Each coil of a servo motor ends in two terminals, which join the wire to a ring-shaped connection board. Datum: floor of the slot that holds the terminal, z upward.
- Slot: in a glass-filled plastic wall, 3.22 × 0.78 mm and 3 mm deep.
- Wire: 0.9 mm enamelled copper, laid in from the coil and soldered, clear of the plastic. It must stay put before soldering.
- Board: underside at z 6.5, 1.6 mm thick, with a 1.7 mm hole whose centre is 1.05 mm to one side of the slot's centre. The board drops over 24 terminals at once.
- Current: 5 A continuous, 15 A for 3 s.
- The joint is later cast in epoxy.
- Needed: 720,000 a year.

At 720,000 a year this has to be a flat blank that needs no bending. I stamp it from 0.8 mm brass strip and tin it for soldering.

The foot is 3.3 mm wide, so it presses into the slot with 0.08 mm across and 0.02 mm on the thickness; its lower corners are cut back to start it. Above the foot, one side is a prong and the other runs on as the board pin. The 0.9 mm gap between them is a fork that grips the wire. Its floor is at 3.5 mm, half a millimetre above the plastic, and the prong ends at 5.3 mm, 1.2 mm below the board.

The pin is 1.2 × 0.8 mm, or 0.96 mm². Brass conducts about 28% as well as copper, so this equals 0.27 mm² of copper against the wire's 0.64. But the current has only some 4.2 mm of pin to pass, from the wire to the top of the board: 0.27 mΩ, which makes 7 mW at 5 A and 61 mW at 15 A. Its diagonal of 1.44 mm fits the 1.7 mm hole. At 8.7 mm long it stands 0.6 mm through the board for the solder. The tip narrows to 0.4 mm, so that 24 pins find their holes together.

The part in OpenSCAD (millimetres):

```openscad
// Terminal pin, drawn lying flat: y is the height above the slot's floor,
// and x = 0 is the middle of the board pin, 1.05 from the slot's centre.

$fn = 96;

LEAD_IN = 0.5;
WIRE_D = 0.9;
TERMINAL_T = 0.8;
TERMINAL_L = 8.7;
PRONG_W = 1.2;
FORK_AT = 3.5;
FORK_END = 5.3;
TERMINAL_W = 2 * PRONG_W + WIRE_D;

// A foot to press in, a fork for the wire, and a pointed pin for the board.
module terminal_outline() {
    pin = PRONG_W / 2;
    prong = PRONG_W / 2 + WIRE_D;
    edge = TERMINAL_W - PRONG_W / 2;
    polygon([
        [-pin, LEAD_IN], [0.3 - pin, 0], [edge - 0.3, 0], [edge, LEAD_IN],
        [edge, FORK_END], [prong, FORK_END], [prong, FORK_AT],
        [pin, FORK_AT], [pin, TERMINAL_L - 0.7],
        [0.2, TERMINAL_L], [-0.2, TERMINAL_L], [-pin, TERMINAL_L - 0.7]
    ]);
}

linear_extrude(height = TERMINAL_T, center = true)
    terminal_outline();
```
